- Thumb piece on a game controller's two-axis stick; it must also hide the works at every tilt.
- Datum: the stick's pivot, z up.
- Lever: 4 mm round with two flats 3 mm apart, top at z = 12.5, flats down to z = 6.
- It tilts 25° along each of its two axes, and up to 33° toward the corners of its square gate, against a spring of about 1 N at the thumb.
- Case: round opening 18.6 mm across, top edge at z = 8.7. Below it the case is hollowed to a sphere of radius 12.4 about the pivot.
- The stick's housing fills a radius of 10.5 round the pivot, up to z = 2.5.
- Toward one corner of the gate stands a shoulder key's switch, 11.7 mm from the upright stick's axis, with its top at z = -3.1.
- Fitted by hand, without glue, before the case closes.
- Two per controller, 100,000 a year.

Only a dome centred on the pivot keeps the same gap at every tilt. Its outer radius is 12 mm, 0.4 inside the case, and its inner radius 11 clears the housing by 0.5.

The dome reaches 77.5° from the axis. The opening's edge lies at asin(9.3 / 12.4) = 49°, and full tilt along an axis brings the dome's edge to 77.5 - 25 = 52.5°, so the dome still overlaps the opening's edge by more than 3 degrees. Seen straight from above, it reaches 12 x sin 52.5° - 9.3 = 0.2 mm under the case there.

The neck is 9 mm thick, which leaves about 0.3 mm to the opening at full tilt along an axis. Toward a corner of the gate the neck stops on the opening's edge at 26.2°, where 8.7 x tan 26.2° + 4.5 / cos 26.2° = 9.3. The dome's edge then lies at 77.5 - 26.2 = 51.3°, which is still under the case, by 12 x sin 51.3° - 9.3 = 0.07 mm seen straight from above, and it clears the housing. On its low side the edge sinks to 12 x cos 103.7° = -2.8, which is 0.3 above the shoulder key's switch. An 8.4 mm neck would stop only at 27.7°, which brings the edge of a 75° dome to 47.3°, inside the opening, and a gap of 9.3 - 12 x sin 47.3° = 0.5 mm would show the works. A longer dome alone would not do: on the 8.4 mm neck it needs 79°, and sinks to -3.4 with only 0.1 mm between it and the switch's side. Above the neck a 14.6 mm pad gives the thumb room.

The socket fits the lever's flats with 0.04 mm of play, and four small crush ribs take this up, so the cap presses on by hand. A core above the socket thins the neck.

ABS wears well under a thumb. The pad overhangs the dome, so two mould jaws close round the neck.

The part in CadQuery (millimetres):

```python
"""Stick cap. About the stick's pivot."""

import math
import cadquery as cq

DRAFT = 1  # degrees, on the core above the socket
CRUSH = 0.1  # how far a crush rib stands into what it grips
DOME_R, DOME_T, STEM_D, THUMB_D, THUMB_Z = 12, 1, 9, 14.6, (16.6, 19.8)  # from the pivot
LEVER_D, LEVER_FLAT, LEVER_L = 4, 3, 12.5  # of the stick module


def crush_ribs(size, way, radius):
    """Middles of four round ribs on the sides of something of that size; they stand into it (way 1) or out of it (-1)."""
    x, y = (side / 2 + way * (radius - CRUSH) for side in size)
    return [(x, 0), (-x, 0), (0, y), (0, -y)]


edge, inner = math.radians(77.5), DOME_R - DOME_T
hub = LEVER_D / 2 + 1.3
skirt, neck = (DOME_R * math.sin(edge), DOME_R * math.cos(edge)), (STEM_D / 2, math.sqrt(DOME_R ** 2 - STEM_D ** 2 / 4))
lining = (math.sqrt(inner ** 2 - skirt[1] ** 2), skirt[1]), (hub, math.sqrt(inner ** 2 - hub ** 2))
cap = (
    cq.Workplane("XZ")
    .moveTo(*skirt)
    .radiusArc(neck, -DOME_R)
    .lineTo(STEM_D / 2, THUMB_Z[0] - 1)
    .lineTo(THUMB_D / 2, THUMB_Z[0])
    .lineTo(THUMB_D / 2 - 0.05, THUMB_Z[1] - 1)
    .radiusArc((THUMB_D / 2 - 1, THUMB_Z[1] - 0.1), -1)
    .lineTo(0, THUMB_Z[1])
    .lineTo(0, LEVER_L - 5.5)
    .lineTo(hub - 0.05, LEVER_L - 5.5)
    .lineTo(*lining[1])
    .radiusArc(lining[0], inner)
    .close()
    .revolve(360, (0, 0), (0, 1))
)

socket = (  # socket with two flats and crush ribs
    cq.Sketch()
    .circle(LEVER_D / 2 + 0.02)
    .rect(LEVER_D + 1, LEVER_FLAT + 0.04, mode="i")
    .push(crush_ribs((LEVER_D, LEVER_FLAT), 1, 0.5))
    .circle(0.5, mode="s")
)
cap = cap.cut(cq.Workplane("XY", origin=(0, 0, LEVER_L)).placeSketch(socket).extrude(-6))

root, tip = LEVER_L - 0.5, THUMB_Z[1] - 2
core = (
    cq.Workplane("XY", origin=(0, 0, root))
    .circle((LEVER_FLAT - 0.6) / 2 + (tip - root) * math.tan(math.radians(DRAFT)))
    .extrude(tip - root, taper=DRAFT)
)
cap = cap.cut(core)  # cored out

result = cap
```
